This part carries the left end of a chiller's condenser, about 2 kg with its fans, and a 130 g valve. Measured outwards from the left face of the 43 mm deep fin block, back from its front and up from the floor, it meets twenty 7 mm copper tubes (9 and 34 back, ten per row at 25 mm from 58.8 up), an M4 floor stud (11 out, 21 back) onto which the condenser slides forwards, the rear panel (84.8 back) with an M4 screw from behind (14.9 out, 332.3 up), two 3.5 mm tapping screws of the fan shroud (45 back, 66.3 and 276.3 up), and the valve's base (centre 24.9 out, 67 in front, 273.8 up) with two M3 holes 14 mm apart, front to back. The cover leaves 43 mm outwards and 341 mm upwards, the air can be damp, and 2,000 are needed a year.

One sheet can reach all these points, so I cut it by laser and fold it three times. The folds all go outwards, which leaves the inner face flat against the fins. Galvanised steel, 1.21 mm thick, stands the damp air without paint.

The foot has a 4.8 mm slot, open at the front, so the finished condenser slides onto its stud. At the top an arm runs back to a flange on the rear panel, with a 5.4 mm hole for a clinch nut, as nobody can hold a loose nut there.

The tubes pass through 7.2 mm holes and are expanded to fill them, as a 7 mm hole would leave a 7 mm tube no play to slide in. The same tubes run through the fins and the right end plate, so I ask the designers of both for 7.2 mm holes too. The sheet is 50 mm deep, 7 mm more than the fins, so the shroud's screws pass 0.25 mm behind the fins.

A second arm, 26 mm high, reaches forward to the valve's shelf. The valve's 1.3 N, 24 mm to its side, twists it with 3 x 1.3 x 24 / (26 x 1.21²) = 2.5 MPa, so the brazed lines don't have to carry the valve.

The model, in build123d:

```python
"""Left end plate. An arm reaches forward, with a shelf for the bypass valve.

The origin is the chiller's: the fin block's left face lies at x = -65.1, its front at y = 119 and the floor at z = 31.73.
Outwards is -X, back is +Y and up is +Z.
"""

from build123d import *

UP = (0, 0, 1)
DOWN = (0, 0, -1)
RIGHT = (1, 0, 0)
REAR = (0, 1, 0)
CUT, SIDES = Mode.SUBTRACT, (-1, 1)
THICK = 1.52
THIN = 1.21
PANEL_Y = 205
PANEL_Z = 29
BASE_Z, BASE_Y = PANEL_Z + THIN, PANEL_Y - THIN
FLOOR_Z = BASE_Z + THICK
CLINCH_HOLE = 5.4
M4_HOLE = 4.8
TAPPING_PILOT = 2.8
TIE_X = 80
TIE_Z = 364
DISCHARGE_STUB = (-90, 72, 150)
HAIRPIN_TUBE = (7, 0.4)
FIN, FIN_T, FIN_PITCH, FIN_COUNT, FIN_Y, FIN_Z, TUBE_PITCH, TUBE_COUNT = (250, 43), 0.2, 2, 66, 140.5, 203, 25, 10  # 1.3 m2
FIN_X = ((FIN_COUNT - 1) * FIN_PITCH + FIN_T) / 2
TUBE_Y, TUBE_Z = [FIN_Y + s * TUBE_PITCH / 2 for s in SIDES], [FIN_Z + TUBE_PITCH * (k - (TUBE_COUNT - 1) / 2) for k in range(TUBE_COUNT)]
END_PLATE_Y = FIN_Y - FIN[1] / 2
SHROUD_Y = 172
SHROUD_TIP = 158
CROSS = (DISCHARGE_STUB[0], 96, TUBE_Z[-1])
VALVE_Y = 52
VALVE_BODY = (18, 24, 20)
VALVE_PITCH = 14
VALVE_ARM_Z = (309, 335)


def at(x, y, z, way=UP):
    """A place on a face, with z pointing along way."""
    return Plane((x, y, z), z_dir=way).location


TIE_SCREWS = [at(s * TIE_X, PANEL_Y, TIE_Z, REAR) for s in SIDES]
CONDENSER_STUDS = [at(s * (FIN_X + 11), END_PLATE_Y + 21, BASE_Z) for s in SIDES]
SHROUD_SCREWS = [at(s * (FIN_X + 2 * THIN), SHROUD_TIP + 6, FIN_Z + e * 105, (s, 0, 0)) for s in SIDES for e in SIDES]
VALVE_SCREWS = [at(CROSS[0], VALVE_Y + s * VALVE_PITCH / 2, CROSS[2] - VALVE_BODY[2] / 2 - THIN, DOWN) for s in SIDES]


def folded(plane, corners, t, start, end, radius=None):
    """Sheet of thickness t, bent along its middle line through corners."""
    with BuildPart() as sheet:
        with BuildSketch(plane.offset(start)):
            with BuildLine():
                FilletPolyline(corners, radius=(radius or t) + t / 2)
            trace(line_width=t)
        extrude(amount=end - start)
    return sheet.part


def holes(places, d, reach=4):
    """Holes through the sheet of the piece that is being built."""
    with Locations(*places):
        Cylinder(d / 2, 2 * reach, mode=CUT)


def block(x, y, z, mode=Mode.ADD):
    """A box between two values on each axis."""
    with Locations((min(x), min(y), min(z))):
        Box(*(abs(b - a) for a, b in (x, y, z)), align=Align.MIN, mode=mode)


def end_plate(side):
    """Carries the condenser: a slotted foot that slides onto a stud in the base, and an arm to the rear panel."""
    x, z, y, arm = side * (FIN_X + THIN / 2), FLOOR_Z + THIN / 2, BASE_Y - THIN / 2, (TIE_Z - 8, TIE_Z + 8)
    with BuildPart() as plate:
        add(folded(Plane.XZ, [(x, arm[1]), (x, z), (side * (FIN_X + 18), z)], THIN, -SHROUD_Y + 3, -END_PLATE_Y))
        add(folded(Plane.XY, [(x, SHROUD_TIP), (x, y), (side * (TIE_X + 8), y)], THIN, *arm))
        holes([at(x, row, height, RIGHT) for row in TUBE_Y for height in TUBE_Z], HAIRPIN_TUBE[0] + 0.2)  # the tubes slide in, and are expanded to fill them
        holes(SHROUD_SCREWS, TAPPING_PILOT)
        holes(TIE_SCREWS, CLINCH_HOLE)
        with BuildSketch(Plane.XY.offset(FLOOR_Z)):
            with Locations(*[(stud.position.X, END_PLATE_Y) for stud in CONDENSER_STUDS]):
                SlotOverall(2 * (CONDENSER_STUDS[0].position.Y - END_PLATE_Y) + M4_HOLE, M4_HOLE, rotation=90)
        extrude(amount=THIN, mode=CUT)
    return plate.part


x, y, z = -FIN_X - THIN / 2, VALVE_BODY[1] / 2, CROSS[2] - VALVE_BODY[2] / 2 - THIN / 2
with BuildPart() as plate:
    add(end_plate(-1))
    block((-FIN_X - THIN, -FIN_X), (VALVE_Y - y, END_PLATE_Y), VALVE_ARM_Z)
    add(folded(Plane.XZ, [(x, VALVE_ARM_Z[1]), (x, z), (CROSS[0] - 8, z)], THIN, -VALVE_Y - y, -VALVE_Y + y))
    holes(VALVE_SCREWS, 3.6)

result = plate.part
```
